- Upper skin of a six-legged robot's body, 29 mm above the lower one. Five a year, used indoors.
- Datum: body centre, x forward, y left.
- Six servos lie beneath, with upright axes at (±120, ±52) and (0, ±102.5). Their M2.5 lugs are 15 mm to each side in x, 4 and 26 mm inboard. Between the lugs a cover 22 mm wide stands proud, to 31 mm inboard.
- M3 posts: (34, ±39), (−62, ±57), (−145.5, ±11).
- Screwed on from above, M3: mast at x −4 and 16, y ±18.5; sensors at x 108 and 132, y ±8.
- Stop button, M8: (4, 57).
- Tied on top: the data cable at (−134, 0), along x, and the camera's lead at (−85, 48), 55° from x toward y.
- The computer's sockets rise 9.5 mm above the plate within x −96 to −18, y −8 to 29. The data plug goes in from behind at y 0, its underside 1.2 mm below the plate's top.
- The legs' webs swing round the axes at 24.6 mm radius. From each an arm reaches in over the servo, 4.5 mm above the plate, 22 mm wide at the axis and 26 mm wide from 14 mm outward. The corner legs' swing is centred 25° from square. The plate must lift off past the legs.
- Loads: 121 N outward and 105 N across at a hip; 20 N on the camera, 165 mm up.

The hip loads lie in the plate's own plane, so thin sheet is enough: 1.52 mm 6061-T6, laser-cut and polished. Laser cutting needs no tooling for five plates a year.

At each servo the plate forms a fork with a 23 mm gap, 0.5 mm clear of the raised cover on each side. The forks open outward, so the plate can be lifted straight off once all legs are turned to within 10° of square; at the corner legs' usual 25° their arms overlap the prongs by 1 mm. Each prong is 7 mm wide. At the inner lug holes the two keep 13 mm²: 121 N outward gives 9 MPa, and 105 N across adds about 14 MPa.

The large rear window lets the computer's sockets through. A second window lightens the front; the 39 mm bar between them takes the camera's 3.3 N m in twist, at 55 MPa. Between the front forks the sheet stays closed to carry the sensors.

Mast and sensors are screwed on from above, where nobody can hold a nut underneath. Their eight holes are therefore 4.2 mm, for clinch nuts.

The part in CadQuery (millimetres):

```python
"""Top plate; z = 0 is its underside, 14.5 mm above the body's centre."""

import math

import cadquery as cq

CORNER_X, CORNER_Y, MIDDLE_Y = 120, 52, 102.5
LEGS = {  # end (1 front), side (1 left); swing, lift and knee bend as it stands on its corner legs
    "left front": (1, 1, -6, -5, 64),
    "left middle": (0, 1, -20, 24, 104),
    "left rear": (-1, 1, 5, -15, 66),
    "right front": (1, -1, 8, 16, 98),
    "right middle": (0, -1, -15, 26, 124),
    "right rear": (-1, -1, 2, 2, 100),
}
THIN = 1.52
CLEAR = {2: 2.2, 2.5: 2.7, 3: 3.2, 4: 4.2}
LUG_ALONG, LUG_ACROSS = (4, 26), 15  # lug pattern
LUGS = [(-x, side * LUG_ACROSS) for x in LUG_ALONG for side in (1, -1)]
FORK_W, FORK_GAP, FORK_DEPTH, FORK_TIP = 37, 23, 31.5, 0.5
END_X, TAIL_X = CORNER_X + FORK_W / 2, -150
BODY_OUTLINE = [
    (END_X, CORNER_Y + FORK_TIP, 3), (CORNER_X - FORK_W / 2, CORNER_Y + FORK_TIP, 10), (76, 44, 50), (34, 44, 25),
    (FORK_W / 2, 64, 25), (FORK_W / 2, MIDDLE_Y + FORK_TIP, 3), (-FORK_W / 2, MIDDLE_Y + FORK_TIP, 3), (-FORK_W / 2, 78, 12),
    (FORK_W / 2 - CORNER_X, CORNER_Y + FORK_TIP, 20), (-END_X, CORNER_Y + FORK_TIP, 3), (-END_X, 21, 2), (TAIL_X, 21, 3),
]
REAR_WINDOW = [(-13, 56, 8), (-32, 59, 15), (-93, 37, 8), (-99, 11, 4), (-123, 10, 4)]
FRONT_WINDOW = [(92, 31, 14), (26, 31, 14)]
BODY_POSTS = [(x, side * y) for x, y in ((-62, 57), (34, 39)) for side in (1, -1)]
PAYLOAD_NUTS = [(CORNER_X + x, y) for x in (12, -12) for y in (8, -8)]  # M3, between the front servos
DATA_TIE, LOOP_TIE, TIE_SPAN = (-134, 0, 0), (-85, 48, 55), 8  # x, y, heading of the cable
TAIL_AT = TAIL_X + 4.5
TAIL_SCREWS = [(TAIL_AT, side * 11) for side in (1, -1)]
STOP_AT = (4, 57)
STOP_D = 8
CLINCH_HOLE = 4.2
MAST_AT = 6
MAST_SCREWS = [(x, y) for x in (10, -10) for y in (18.5, -18.5)]
MAST_NUTS = [(MAST_AT + x, y) for x, y in MAST_SCREWS]


def symmetric(half):
    """A plate that is symmetric about x, from the rounded corners of its left half."""
    corners = half + [(x, -y, r) for x, y, r in reversed(half)]
    points = [cq.Vector(x, y) for x, y, _ in corners]
    arcs = []
    for i, (_, _, r) in enumerate(corners):
        corner = points[i]
        back = (points[i - 1] - corner).normalized()
        ahead = (points[(i + 1) % len(points)] - corner).normalized()
        half_angle = back.getAngle(ahead) / 2
        reach = r / math.tan(half_angle)
        middle = corner + (back + ahead).normalized() * (r / math.sin(half_angle) - r)
        arcs.append((corner + back * reach, middle, corner + ahead * reach))

    outline = cq.Workplane("XY").moveTo(arcs[-1][2].x, arcs[-1][2].y)
    for start, middle, end in arcs:
        outline = outline.lineTo(start.x, start.y).threePointArc(middle, end)
    return outline.close().extrude(THIN)


def fork_cuts():
    """What a plate loses where it lies on a servo: the gap for the cover, and four lug holes."""
    gap = cq.Workplane("XY").rect(2 * FORK_DEPTH, FORK_GAP).extrude(THIN).edges("|Z").fillet(3)
    x, y = FORK_TIP - 1, FORK_GAP / 2
    lead_in = (
        cq.Workplane("XY")
        .polyline([(x, -y), (x + 2, -y - 2), (x + 2, y + 2), (x, y)])
        .close()
        .extrude(THIN)
    )
    lugs = cq.Workplane("XY").pushPoints(LUGS).circle(CLEAR[2.5] / 2).extrude(THIN)
    return gap.union(lead_in).union(lugs)


def hip_seat(end, side):
    """Where a swing servo lies in the body: across it, nose outward."""
    return cq.Location((end * CORNER_X, side * (CORNER_Y if end else MIDDLE_Y), 0), (0, 0, 90 * side))


def body_blank():
    """The outline and the holes that top and bottom plate share."""
    blank, cuts = symmetric(BODY_OUTLINE), fork_cuts().val()
    for leg in LEGS.values():
        blank = blank.cut(cq.Workplane(obj=cuts.moved(hip_seat(*leg[:2]))))
    return blank.pushPoints(BODY_POSTS + TAIL_SCREWS).circle(CLEAR[3] / 2).cutBlind(THIN)


plate = (
    body_blank()
    .cut(symmetric(REAR_WINDOW))
    .cut(symmetric(FRONT_WINDOW))
    .pushPoints(MAST_NUTS + PAYLOAD_NUTS)
    .circle(CLINCH_HOLE / 2)
    .cutBlind(THIN)
    .pushPoints([STOP_AT])
    .circle(STOP_D / 2 + 0.1)
    .cutBlind(THIN)
)
for x, y, heading in (DATA_TIE, LOOP_TIE):
    plate = plate.cut(
        cq.Workplane("XY")
        .transformed(offset=(x, y, 0), rotate=(0, 0, heading))
        .rarray(1, TIE_SPAN, 1, 2)
        .circle(CLEAR[3] / 2)
        .extrude(THIN)
    )

result = plate
```
